The sachet feeder must slide out of the aircraft for cleaning. Its two side plates need a base that joins them and runs in rails on the shelf.

Datum: x from the plates' rear edge, y from the middle, z from the shelf.
- Plates: 3 thick, from y = 41 to 44 each side, 180 long, lower edge at z = 5. Each offers one 3.4 hole at x = 72, z = 13.
- Rails: inner faces at y = ±54.3 up to z = 1, then leaning inward at 45 degrees to y = ±49 at z = 6.3. An end stop stands at x = 177.2.
- A vertical M3 latch screw comes down at x = 30, y = -51.5. Its bridge reaches in to y = -48.2, from z = 7 to 12.5.

The loaded feeder weighs about 0.7 kg and sees up to 2 g in flight, so 14 N. It works indoors within the box. Make 20 a year, as light as you can.

I print the base in PETG, flat on its underside. All its edges then rise straight or lean inward, so it needs no support, and our own printers make it.

It is 108 wide, 169 long and 7 thick. Its long edges slope at 45 degrees under the rails, with 0.3 of play a side at the foot. The rails hold it down along both edges, so 14 N is little.

The plates stand in grooves 3.2 wide and 2 deep, which keep them parallel. Outside each runs a flange 2 thick, up to z = 20. One M3 screw and nut clamps flange and plate. The flange's outer face is at 46.1, so it passes the latch's bridge by 2.1.

The screw's head sets the flange's thickness. An M3 button head stands 1.65 out, to 47.75, and at z = 13 it overlaps the bridge in height. As the feeder slides out, the head clears the bridge by 0.45, or by 0.15 with all the play on that side. On a flange 2.5 thick it would end at 48.25 and catch the bridge by 0.05, or by 0.35 at the end of the play.

Two windows, 74 wide, take out most of the middle and leave a cross web of 6. A 3.4 notch in one edge takes the latch screw, which then stops the base from sliding.

CAD program (build123d, mm):

```python
"""Sachet base."""

from build123d import *

M3_CLEAR = 3.4
PLATE_FOOT = 5
PLATE_IN = 41
PLATE = 3
PLATE_OUT = PLATE_IN + PLATE
BASE_X, BASE_HALF, BASE_THICK, BASE_SCREW = (8, 177), 54, 7, (72, 13)
RAIL_LATCH = (30, -51.5, 12.5)
Y = Vector(0, 1, 0)
CUT, UPRIGHT = Mode.SUBTRACT, (Align.CENTER, Align.CENTER, Align.MIN)


def facing(at, way, across=None):
    """A place at a point, with its z along way."""
    return Location(Plane(origin=at, x_dir=across, z_dir=way))


def about(middle, width):
    return middle - width / 2, middle + width / 2


def block(xs, ys, zs, mode=Mode.ADD):
    """A box between two values on each axis."""
    with Locations((sum(xs) / 2, sum(ys) / 2, sum(zs) / 2)):
        Box(*(abs(b - a) for a, b in (xs, ys, zs)), mode=mode)


def rod(at, way, d, length, mode=Mode.ADD):
    with Locations(facing(at, way)):
        Cylinder(d / 2, length, align=UPRIGHT, mode=mode)


def bore(at, way, d, depth, lead=0.0):
    """A hole from a face, with a lead-in chamfer."""
    rod(at, way, d, depth, CUT)
    if lead:
        with Locations(facing(at, way)):
            Cone(d / 2 + lead, d / 2, lead, align=UPRIGHT, mode=CUT)


def prism(plane, corners, span, mode=Mode.ADD):
    """An outline on a plane, extruded between two offsets; a corner's third number rounds it."""
    with BuildSketch(plane.offset(min(span))) as outline:
        Polygon(*[c[:2] for c in corners], align=None)
        for c in corners:
            if len(c) > 2:
                fillet(outline.vertices().sort_by_distance((*c[:2], 0))[0], c[2])
    extrude(outline.sketch, abs(span[1] - span[0]), dir=plane.z_dir, mode=mode)


def window(plane, xs, ys, radius, span, mode=CUT):
    """A rounded rectangle on a plane, between two offsets."""
    prism(plane, [(xs[i], ys[j], radius) for i, j in ((0, 0), (1, 0), (1, 1), (0, 1))], span, mode)


flange = PLATE_OUT + 0.1
with BuildPart() as base:
    prism(Plane.YZ, [(-BASE_HALF, 0), (BASE_HALF, 0), (BASE_HALF, 0.8), (BASE_HALF + 0.8 - BASE_THICK, BASE_THICK), (BASE_THICK - BASE_HALF - 0.8, BASE_THICK), (-BASE_HALF, 0.8)], BASE_X)
    for side in (-1, 1):
        block(BASE_X, (side * (PLATE_IN - 0.1), side * flange), (PLATE_FOOT, BASE_THICK), CUT)
        prism(Plane.XZ, [(BASE_X[0], PLATE_FOOT), (BASE_X[1], PLATE_FOOT), (BASE_X[1], 20, 10), (BASE_X[0], 20)], (side * flange, side * (flange + 2)))  # thin, so that the screw's head passes the latch's bridge
    for xs in ((BASE_X[0] + 6, 112), (118, BASE_X[1] - 7)):
        window(Plane.XY, xs, (-37, 37), 2, (0, BASE_THICK))
    bore((BASE_SCREW[0], -BASE_HALF, BASE_SCREW[1]), Y, M3_CLEAR, 2 * BASE_HALF)
    window(Plane.XY, about(RAIL_LATCH[0], M3_CLEAR), (RAIL_LATCH[1] + 1.7, -BASE_HALF - 3), 1.5, (0, BASE_THICK))  # notch for the latch screw

result = base.part
```
